This bracket carries a reception robot's cap, screen, speakers, microphones and upper shells. 200 a year, indoors.

It stands on four 20 mm square uprights, tapped M5, at (±70, ±120) from the centre line. The cap lies flat on a plane that rises 14 degrees to the rear. Its datum O is 60 mm above the upright tops and 7.7 mm ahead of the centre line. In that plane, x sideways and y rearward from O:

- cap and screen, M4: (±42, −23.3) and (±42, 40.7)
- screen cable, 30 mm: (0, 8.7)
- shell lugs, M4, on top: (±116, ±67)
- microphones, hung below: 7 mm boots at x ±17.5 and ±52.5, M3 at ±70, all at y −82
- speakers, hung below: 40 mm cones at (±86, 25), M3 on a 42 mm square

In that plane, stay within 148 mm of O. Visitors may push the screen with 60 N, 75 mm above O.

A slanted table on level posts suggests a bent hat. One sheet of 3 mm 5052 aluminium gives both feet, both legs and the sloping top in four bends, with nothing to weld.

The legs are 168 mm wide, and the rear one is the taller, about 84 mm. If it took the push alone, 135 mm above its foot, it would see 60 × 135 / 252 = 32 MPa, a small part of yield.

The shell lugs lie further out than the legs. The top therefore has ears on both sides, cut to a radius of 144 mm, which keeps them inside the shells.

The cap must lie flat, so the M3 holes for speakers and microphones are countersunk from above. The eight M4 points get 5.4 mm holes for nuts pressed in from below, as 3 mm of aluminium is thin for an M4 thread. The microphones' boots pass through 8 mm holes.

The part in OpenSCAD (millimetres):

```openscad
/*
Head bracket. Stands on the four uprights; its slanted top carries the upper shells, the cap, the screen, the microphones and the speakers.

Drawn in its place on the robot: the origin is on the centre line at floor level, and the front faces -y. The datum O is at (0, -7.7, 880).
*/

$fn = 96;
eps = 0.01;

WALL = 3; // ABS; of a formed shell it is the mean, and the spread goes to the inside
SKIRT_Z = 38;
CREASE_Z = 849;
HEAD_TILT = 14;
CAP_FLOOR = 35;
PLATE_Z = SKIRT_Z + WALL;
PLATE_T = 5; // one diameter of thread for M5
PLATE_TOP = PLATE_Z + PLATE_T;
PILLAR_L = 148;
POST_L = 38;
DECK_T = 4;
DECK_Z = PLATE_TOP + PILLAR_L;
DECK_TOP = DECK_Z + DECK_T;
BODY_DECK_Z = DECK_TOP + POST_L;
BODY_DECK_TOP = BODY_DECK_Z + DECK_T;
UPRIGHT = 20; // 20 x 20 profile, slot 6
UPRIGHT_L = 580;
UPRIGHT_AT = [70, 120];
UPRIGHT_TOP = BODY_DECK_TOP + UPRIGHT_L;
SHELF_T = 3;
HEAD_LUG_R = 134;
HEAD_LUG_ANGLE = 30;
HEAD_TOP = CAP_FLOOR - WALL;
HEAD_LEG_Y = 102;
NECK_SCREW_AT = [42, 32];
NECK_HOLE = 30;
HEAD_BRACKET_R = 144;
HEAD_BRACKET_HALF = 84;
EAR_FILLET = 6;
MIC_Y = -82; // ahead of the screen's foot, facing the visitor
MIC_PITCH = 35;
MIC_SCREW_X = 70;
MIC_BOOT = [7, 3.6]; // passes the bracket, and is squeezed 17% against the cap
SPEAKER_AT = [86, 25]; // they sound upward, under the screen's overhang
SPEAKER_PITCH = 42;
SPEAKER_HOLE = 40;
CLEAR_3 = 3.4;
CLEAR_5 = 5.5;
SINK_3 = 6.8;
CLINCH_HOLE = 5.4;
FAR = 600;

function corners(x, y) = [[x, y], [-x, y], [-x, -y], [x, -y]];
function quarters(angle) = [angle, 180 - angle, 180 + angle, -angle];

FOOT_Y = CAP_FLOOR * tan(HEAD_TILT); // the screen's foot stands on the centre line
NECK_SCREWS = [for (p = corners(NECK_SCREW_AT[0], NECK_SCREW_AT[1])) p + [0, FOOT_Y]];

// The left-hand normal of a line that runs at this angle.
function left(angle) = [-sin(angle), cos(angle)];

// The section of a bent sheet: its middle line through these corners, with an inner radius r at each bend.
module bent(points, t, r, steps = 24) {
    last = len(points) - 1;
    ways = [for (k = [0 : last - 1])
        let (d = points[k + 1] - points[k]) atan2(d[1], d[0])];

    // One skin of the sheet, at a distance to the left of the middle line.
    function skin(e) = [
        points[0] + e * left(ways[0]),
        for (k = [1 : last - 1])
            let (
                a = left(ways[k - 1]),
                b = left(ways[k]),
                turn = ways[k] - ways[k - 1],
                bend = sign(turn) * (r + t / 2),
                centre = points[k] + bend * (a + b) / (1 + a * b)
            )
            for (i = [0 : steps])
                centre + (e - bend) * left(ways[k - 1] + turn * i / steps),
        points[last] + e * left(ways[last - 1])
    ];

    left_skin = skin(t / 2);
    polygon(concat(
        skin(-t / 2),
        [for (i = [len(left_skin) - 1 : -1 : 0]) left_skin[i]]
    ));
}

MIC_PORTS = [for (k = [0 : 3]) [MIC_PITCH * (k - 1.5), MIC_Y]];
MIC_SCREWS = [for (s = [1, -1]) [s * MIC_SCREW_X, MIC_Y]];
SPEAKER_PLACES = [for (s = [1, -1]) [s * SPEAKER_AT[0], SPEAKER_AT[1]]];

// Round holes of one diameter, through a sheet that lies on z = 0.
module holes(d, places) {
    for (p = places)
        translate([p[0], p[1], -eps])
            cylinder(d = d, h = SHELF_T + 2 * eps);
}

// A countersunk M3 hole, down from z = 0.
module countersunk() {
    sink = (SINK_3 - CLEAR_3) / 2;
    translate([0, 0, -SHELF_T - eps])
        cylinder(d = CLEAR_3, h = SHELF_T + 2 * eps);
    translate([0, 0, -sink])
        cylinder(r1 = CLEAR_3 / 2, r2 = SINK_3 / 2 + eps, h = sink + eps);
}

UPRIGHT_FACE = UPRIGHT_AT[1] + UPRIGHT / 2;
HEAD_NUTS = [for (a = quarters(HEAD_LUG_ANGLE)) HEAD_LUG_R * [cos(a), sin(a)]];
SPEAKER_SCREWS = [for (p = SPEAKER_PLACES, c = corners(SPEAKER_PITCH / 2, SPEAKER_PITCH / 2)) p + c];

function top(y) = [y, CREASE_Z + (HEAD_TOP - SHELF_T / 2) / cos(HEAD_TILT) + y * tan(HEAD_TILT)];

toe = UPRIGHT_FACE + 4;
z = UPRIGHT_TOP + SHELF_T / 2;

// Onto the slanted top face, which rises toward the rear.
module face() {
    translate([0, 0, CREASE_Z])
        rotate([HEAD_TILT, 0, 0])
            translate([0, 0, HEAD_TOP])
                children();
}

module ears() {
    offset(r = EAR_FILLET)
        intersection() {
            circle(HEAD_BRACKET_R - EAR_FILLET, $fn = 360);
            square([FAR, 2 * (HEAD_BRACKET_HALF - EAR_FILLET)], center = true);
        }
}

difference() {
    union() {
        rotate([90, 0, 90])
            linear_extrude(2 * HEAD_BRACKET_HALF, center = true)
                bent([
                    [-toe, z],
                    [-HEAD_LEG_Y, z],
                    top(-HEAD_LEG_Y),
                    top(HEAD_LEG_Y),
                    [HEAD_LEG_Y, z],
                    [toe, z]
                ], SHELF_T, SHELF_T);
        face()
            translate([0, 0, -SHELF_T])
                linear_extrude(SHELF_T)
                    ears();
    }

    translate([0, 0, UPRIGHT_TOP])
        holes(CLEAR_5, corners(UPRIGHT_AT[0], UPRIGHT_AT[1]));

    face() {
        translate([0, 0, -SHELF_T]) {
            holes(CLINCH_HOLE, concat(HEAD_NUTS, NECK_SCREWS));
            holes(NECK_HOLE, [[0, FOOT_Y]]);
            holes(MIC_BOOT[0] + 1, MIC_PORTS);
            holes(SPEAKER_HOLE, SPEAKER_PLACES);
        }
        for (p = concat(MIC_SCREWS, SPEAKER_SCREWS))
            translate([p[0], p[1], 0])
                countersunk();
    }
}
```
